Needed: a fixed stop that ends a latch lever's swing at 30° either way. It stands in a 10 mm hole through a 10 mm steel wall, 18 mm above the lever's axis, and projects from the inner face. A plate fixed on the lever has two horns that strike it, shaped for a 10 mm round.

The plate is 8 mm thick. At rest it lies against the wall's inner face, but the lever can be drawn 5 mm away from the wall, and the stop has to work there too. An operator may push with 250 N at a knob 119 mm from the lever's axis. Nothing may stand out beyond the wall's outer face. It lives outdoors, and we use 60 a year.

The push of 250 N at 119 mm makes 30 N·m, which arrives at 18 mm radius as 1.65 kN. With the plate drawn out, that force acts 9 mm from the wall, and the 9.94 mm pin sees about 155 MPa in bending. Tempered 42CrMo4 takes that with plenty in hand and resists denting by the horns. Bare, it would rust outdoors, so the pin is zinc plated, and the diameters below are those after plating.

The plate's far face reaches 13 mm from the wall. I let the pin project 14 mm, so with the wall's 10 mm it is 24 mm long and ends flush outside.

It is turned in two diameters. The last 10 mm is 10.04 mm, to press into the wall; the rest is 9.94 mm, so it slips through the hole from outside before the press fit begins. The inner end has a small lead chamfer.

The model, in build123d:

```python
"""Stop pin."""

from build123d import *

BREAK = 0.5  # lead-in chamfer of bores and pins
RUN_FIT = 0.06
PRESS_FIT = 0.04
BASE_T = 10
STOP_PIN_D = 10
STOP_PIN_L = 24


def outline(corners):
    """A sketch through corners (x, y) or (x, y, radius)."""
    points = [c[:2] for c in corners]
    if sum(a[0] * b[1] - a[1] * b[0] for a, b in zip(points, points[1:] + points[:1])) < 0:
        points.reverse()
    with BuildSketch(mode=Mode.PRIVATE) as sketch:
        Polygon(*points, align=None)
        for x, y, radius in (c for c in corners if len(c) == 3):
            fillet(sketch.vertices().sort_by_distance((x, y, 0))[0], radius)
    return sketch.sketch


def turned(profile):
    """The half section of a round piece, from (diameter, z) or (diameter, z, radius)."""
    return Plane.XZ * outline([(c[0] / 2, *c[1:]) for c in profile])


STOP_PIN = [(STOP_PIN_D - RUN_FIT - 2 * BREAK, STOP_PIN_L), (STOP_PIN_D - RUN_FIT, STOP_PIN_L - BREAK), (STOP_PIN_D - RUN_FIT, BASE_T),
            (STOP_PIN_D + PRESS_FIT, BASE_T - BREAK), (STOP_PIN_D + PRESS_FIT, 0)]

with BuildPart() as part:
    revolve(turned([(0, STOP_PIN_L), *STOP_PIN, (0, 0)]))

result = part.part
```
